Design the head that carries the hinged lever of a conveyor stopper. Origin: the rod's axis at the head's underside; the pallet comes from -y.

- The rod screws in with M28 x 1 and clamps on the underside; the thread must be locked. The body of an absorber in the rod ends level with z = 10; above it turn its dial and a 27 mm adjusting ring, up to z = 18.4, and its plunger rises to z = 30.9.
- The lever, 20 mm wide, turns on a 10 mm pin along x at y = -20, z = 26. An M5 stop screw meets its left side 5 mm behind and 18 mm above the pin.
- A stop block, 30 x 14 mm and hollowed to clear the ring, stands at z = 10 from y = 7.5, on two M4 screws at x = ±10, y = 16.5.
- An 8 mm guide pin at y = 29 prevents turning.
- A lock pin slides upright at x = 16.5, y = -12: 4 mm stem, 6 mm foot with a spring in the lowest 16 mm. Its latch, 4 mm wide and centred at y = -13.5, works down to z = 38.8.
- An M8 x 1 switch looks at the lever from the right, 1 mm ahead of and 17 mm above its pin.

A blow puts 3,000 N rearward and 4,000 N upward on the lever pin, and 4,000 N downward on the stop block, 7.5 to 12.5 mm behind the rod's axis. Quantity: 3,000 a year.

An L with two cheeks would waste about three quarters of a solid block, so the holder is cast by lost wax in 42CrMo4 and then milled. It is tempered to 30 HRC.

The base is 10 mm thick. Where the right cheek ends beside the thread, half the blow bends it with (1,500 × 21 + 2,000 × 12) / 142 mm³ = about 390 MPa, which this steel carries. The stop block carries its load round the ring to the base on either side of the thread, close to the rod's shoulder, so it hardly bends the base.

The fork is milled to 20.4 mm, leaving 0.2 mm on each side of the lever. The left cheek is 11.8 mm thick at the pin and the right one 9.8 mm; both rise to 49 mm. The casting carries 0.7 mm of stock on the underside, in the fork and on the stop block's seat.

The tail has an 8.1 mm slot, open to the rear, so the guide pin stops rotation without fixing the distance from the rod. An M5 hole from that slot reaches the rod's thread for a locking screw. The latch's slot runs through to the fork, so its walls support the latch right beside the lever.

The model, in build123d:

```python
"""Holder."""

import math
from build123d import *

BARREL_L = 85
FLANGE_T = 20
GUIDE_R = 29
ROD_TOP_D = 28
HEAD_GAP = 4  # over the flange, lowered
HOLDER_W, HOLDER_FRONT, BASE_T, CAST_R = 42, -31, 10, 1.5
CHEEK_REAR, CHEEK_H = -10.5, 49
PAD_STEP, CHEEK_PAD, FLAT_STEP, CHEEK_FLAT = 19, 1, 17, 1  # the left cheek steps out, the right one in
TAIL_W, TAIL_CORNER, TAIL_END_W, TAIL_END = 40, 25.5, 27, 35
GUSSET_L, GUSSET_H, GUSSET_W = 3.5, 4.5, 3
FORK_W = 20.4
PIVOT_Y, PIVOT_H, PIVOT_D = -20, 26, 10
STOP_SCREW_AT = (5, 18)  # behind and above the lever pin
SENSOR_D = 8
SENSOR_AT = (-1, 17)
GUIDE_SLOT, GUIDE_SLOT_PLAY = 8.1, 0.3
CAST_STOCK, SEAT_MARGIN = 0.7, 0.5  # the stop block stands on a milled seat
BLOCK_W = 30
BLOCK_FRONT = 7.5
BLOCK_L = 14
BLOCK_SCREWS = [(side * 10, 16.5) for side in (-1, 1)]  # M4
LOCK_X, LOCK_Y, LOCK_REAR, LOCK_SPLAY = 16.5, -12, -8, 2.5
LOCK_STEM_D = 4
LOCK_FOOT_D = 6
LOCK_BORE_H = 16
LATCH_END_R = 2.3
LATCH_W = 4
LATCH_PLAY = 0.15
LATCH_END_PLAY = 0.3
LATCH_AHEAD = 1.5  # of its stem: it rides on the rim 15 degrees from the top, between walls that reach the fork
RIM_R = 17.5
LATCH_BITE = 2.5
LATCH_LIFT = 0.3
MID_LOW = (Align.CENTER, Align.CENTER, Align.MIN)
MID_HIGH = (Align.CENTER, Align.CENTER, Align.MAX)
FLANGE_TOP = BARREL_L + FLANGE_T
HOLDER_Z = FLANGE_TOP + HEAD_GAP
PIVOT_Z = HOLDER_Z + PIVOT_H
LEFT_FACE, RIGHT_FACE = -HOLDER_W / 2 - CHEEK_PAD, HOLDER_W / 2 - CHEEK_FLAT
LATCH_Y = LOCK_Y - LATCH_AHEAD
LATCH_BACK = LATCH_Y + LATCH_W / 2 - PIVOT_Y  # the face that holds the lever, behind the pin
RIM_H = math.sqrt(RIM_R**2 - LATCH_BACK**2)
RIDE_H = math.sqrt(RIM_R**2 - (LATCH_BACK - LATCH_W) ** 2)
LATCH_Z = PIVOT_Z + RIDE_H + LATCH_LIFT
LOCK_TRAVEL = RIDE_H + LATCH_LIFT - RIM_H + LATCH_BITE
SLOT_FLOOR = LATCH_Z - LOCK_TRAVEL - HOLDER_Z


def sunk(d, depth):
    """A flat-bottomed hole, or the threaded length of a tapped one."""
    Cylinder(d / 2, depth, align=MID_HIGH, mode=Mode.SUBTRACT)


def holder_casting():
    """The holder as cast, before its bore is cored."""
    half, fork = HOLDER_W / 2, FORK_W / 2
    with BuildPart() as casting:
        with BuildSketch(Plane.XY.offset(-CAST_STOCK)) as tail:
            Polygon((-TAIL_W / 2, PIVOT_Y), (TAIL_W / 2, PIVOT_Y), (TAIL_W / 2, TAIL_CORNER), (TAIL_END_W / 2, TAIL_END), (-TAIL_END_W / 2, TAIL_END), (-TAIL_W / 2, TAIL_CORNER), align=None)
            fillet(tail.vertices(), 2 * CAST_R)
        extrude(amount=BASE_T + CAST_STOCK)
        fillet(casting.edges().group_by(Axis.Z)[-1], CAST_R / 2)
        for left, low, high in ((-half, -CAST_STOCK, PAD_STEP), (LEFT_FACE, PAD_STEP, CHEEK_H)):
            with BuildSketch(Plane.XY.offset(low)) as plan:
                Polygon((left, HOLDER_FRONT), (half, HOLDER_FRONT), (half, LOCK_REAR), (fork + LOCK_SPLAY, LOCK_REAR), (fork - 1, LOCK_REAR - LOCK_SPLAY - 1),
                        (0, CHEEK_REAR), (left, CHEEK_REAR), align=None)
                fillet(plan.vertices(), CAST_R)
            extrude(amount=high - low)
        fillet(casting.edges().group_by(Axis.Z)[-1], CAST_R - 0.3)
        for x, y in ((1 - TAIL_W / 2, CHEEK_REAR), (TAIL_W / 2 - 1 - GUSSET_W, LOCK_REAR)):
            with BuildSketch(Plane.YZ.offset(x)):
                Polygon((y, BASE_T), (y + GUSSET_L, BASE_T), (y, BASE_T + GUSSET_H), align=None)
            extrude(amount=GUSSET_W)
        with Locations((0, BLOCK_FRONT + BLOCK_L / 2, BASE_T)):
            Box(BLOCK_W + 2 * SEAT_MARGIN, BLOCK_L + 2 * SEAT_MARGIN, CAST_STOCK, align=MID_LOW)
        with BuildSketch(Plane.XZ) as fork:
            with Locations((0, BASE_T + CAST_STOCK)):
                Rectangle(FORK_W - 2 * CAST_STOCK, CHEEK_H, align=(Align.CENTER, Align.MIN))
            fillet(fork.vertices(), CAST_R)
        extrude(amount=-HOLDER_FRONT, mode=Mode.SUBTRACT)
    return casting.part


casting = holder_casting()
with BuildPart() as holder:
    add(casting)
    split(bisect_by=Plane.XY, keep=Keep.TOP)
    with Locations((0, 0, BASE_T)):
        Box(FORK_W, 2 * TAIL_END, CHEEK_H, align=MID_LOW, mode=Mode.SUBTRACT)
        sunk(ROD_TOP_D, BASE_T)
        with Locations(*BLOCK_SCREWS):
            sunk(4, BASE_T)
    with Locations((0, BLOCK_FRONT + BLOCK_L / 2, BASE_T)):
        Box(HOLDER_W, 1.5 * BLOCK_L, CAST_STOCK, align=MID_LOW, mode=Mode.SUBTRACT)
    with Locations((RIGHT_FACE, PIVOT_Y, FLAT_STEP)):
        Box(HOLDER_W, HOLDER_W, CHEEK_H, align=(Align.MIN, Align.CENTER, Align.MIN), mode=Mode.SUBTRACT)
    with BuildSketch():
        with Locations((0, GUIDE_R - GUIDE_SLOT_PLAY + TAIL_END / 2)):
            SlotCenterToCenter(TAIL_END, GUIDE_SLOT, rotation=90)
    extrude(amount=BASE_T, mode=Mode.SUBTRACT)
    with Locations(Location((0, GUIDE_R, BASE_T / 2), (-90, 0, 0))):  # a set screw locks the rod's thread
        sunk(5, GUIDE_R)
    with Locations(Location((RIGHT_FACE, PIVOT_Y, PIVOT_H), (0, 90, 0))):
        sunk(PIVOT_D, RIGHT_FACE - LEFT_FACE)
    with Locations(Location((RIGHT_FACE, PIVOT_Y + SENSOR_AT[0], PIVOT_H + SENSOR_AT[1]), (0, 90, 0))):
        sunk(SENSOR_D, RIGHT_FACE)
    with Locations(Location((LEFT_FACE, PIVOT_Y + STOP_SCREW_AT[0], PIVOT_H + STOP_SCREW_AT[1]), (0, -90, 0))):
        sunk(5, -LEFT_FACE)
    # Lock: the pin's bore, the spring's room, and the latch's slot
    with Locations(Location((LOCK_X, LOCK_Y, 0), (180, 0, 0))):
        sunk(LOCK_STEM_D, CHEEK_H)
        sunk(LOCK_FOOT_D, LOCK_BORE_H)
    with BuildSketch(Plane.XY.offset(SLOT_FLOOR)):
        with Locations((LOCK_X / 2, LATCH_Y)):
            SlotCenterToCenter(LOCK_X, LATCH_W + LATCH_PLAY)
        with Locations((LOCK_X, LOCK_Y)):
            Circle(LATCH_END_R + LATCH_END_PLAY)
    extrude(amount=CHEEK_H, mode=Mode.SUBTRACT)

result = holder.part
```
